- Carries two rover legs, one at each end, and rocks ±48° about a pivot at its middle.
- A link parallel to the beam keeps each leg upright. It joins the leg 26 mm outboard of the leg pivot, 51 mm above it and 21 mm to one side.
- Leg pivots: 101 mm either side of the middle, in end fittings whose shoulders lie 11 mm inside the pivots.
- End fittings plug 20 mm into the beam; a middle fitting 70 mm long slides over it. Both are made to suit and bonded.
- 3 mm cross pins: at ±27 mm in the middle fitting and ±82 mm in the end fittings. The leg pivots must end up parallel to the middle one.
- Loads at each end: 100 N vertical at the leg pivot, and 79 N of wheel thrust parallel to the middle pivot, 114 mm outboard of the leg pivot and 181 mm below it.
- Dry, dusty room. Two a year.

The thrust twists the beam with 14.3 N m and also bends it sideways; a round tube carries both with little mass. I take 16 × 1.5 mm tube in 6061-T6, sawn to 180 mm, the distance between the shoulders. Under 14.3 N m its wall sees about 33 MPa of shear away from the pin holes. Beside the middle fitting the thrust bends it with 79 N × 180 mm / 227 mm³ = 63 MPa, and the vertical load with 29 MPa.

That is with the beam level. With one end 48° down, the thrust's lever there grows to 277 mm, which gives 96 MPa. The link then carries 100 N × 114 mm / 53 mm = 213 N, 21 mm beside the beam, and adds 20 MPa. The vertical load gives another 20 MPa, and the force along the beam 4 MPa. Added outright these make 140 MPa, and 6061-T6 yields at 240 MPa, so the tube holds. At the raised end the thrust's lever shrinks to 8 mm, which leaves 3 MPa, but the link's line passes only 14.8 mm from the leg pivot. The link carries 100 N × 114 mm / 14.8 mm = 770 N there and bends the beam with 71 MPa. The vertical load adds 20 MPa and the force along the beam 12 MPa, 106 MPa in all. The twist reaches 16.3 N m, or 38 MPa of shear. Together they count as √(106² + 3 × 38²) = 125 MPa, so the tube holds there too.

Drawn bores vary, so both ends are reamed to 13.2 mm, 21 mm deep. The plugs then have an even glue gap.

Glue alone would let the fittings set crooked. All four pin holes are reamed in one jig, 0.02 mm under the pins' size. The pressed pins line up the three pivots while the glue is wet.

The part in build123d (millimetres):

```python
"""Rear beam, along z: one end at z = 0, its middle at z = 90. The tee is the middle fitting, the eyes are the end fittings."""

from build123d import *

BEAM_D = 16
BEAM_WALL = 1.5
REAR_HALF = 101
EYE_D = 22
EYE_SPIGOT = 20
BEAM_SEAT, BEAM_DOWEL, TEE_DOWEL = 13.2, 8, 27  # reamed end; cross pins from the tube's end and from its middle
DOWEL_SEAT = 0.02
CENTRE = [(0, 0)]


def top(z):
    return Plane.XY.offset(z)


def under(z):
    """Looks down; its points are (x, -y)."""
    return Plane((0, 0, z), (1, 0, 0), (0, 0, -1))


def right(x):
    """Looks along +x; its points are (y, z)."""
    return Plane((x, 0, 0), (0, 1, 0), (1, 0, 0))


def boss(d, height, plane, spots=CENTRE, mode=Mode.ADD):
    with BuildSketch(plane) as circles:
        with Locations(*spots):
            Circle(d / 2)
    extrude(circles.sketch, height, dir=plane.z_dir, mode=mode)


def holes(d, depth, plane, spots=CENTRE):
    boss(d, -depth, plane, spots, Mode.SUBTRACT)


def tube(d, bore, length):
    with BuildPart() as piece:
        boss(d, length, top(0))
        holes(bore, length, top(length))
    return piece.part


def beam_dowels(half):
    """Along the beam from its middle: two in the tee, then one in each eye."""
    return [-TEE_DOWEL, TEE_DOWEL, *(s * (half - EYE_D / 2 - BEAM_DOWEL) for s in (-1, 1))]


half = REAR_HALF

length = 2 * half - EYE_D
with BuildPart() as piece:
    add(tube(BEAM_D, BEAM_D - 2 * BEAM_WALL, length))
    for end in (under(0), top(length)):
        holes(BEAM_SEAT, EYE_SPIGOT + 1, end)
    holes(3 - DOWEL_SEAT, BEAM_D, right(BEAM_D / 2), [(0, length / 2 + z) for z in beam_dowels(half)])

result = piece.part
```
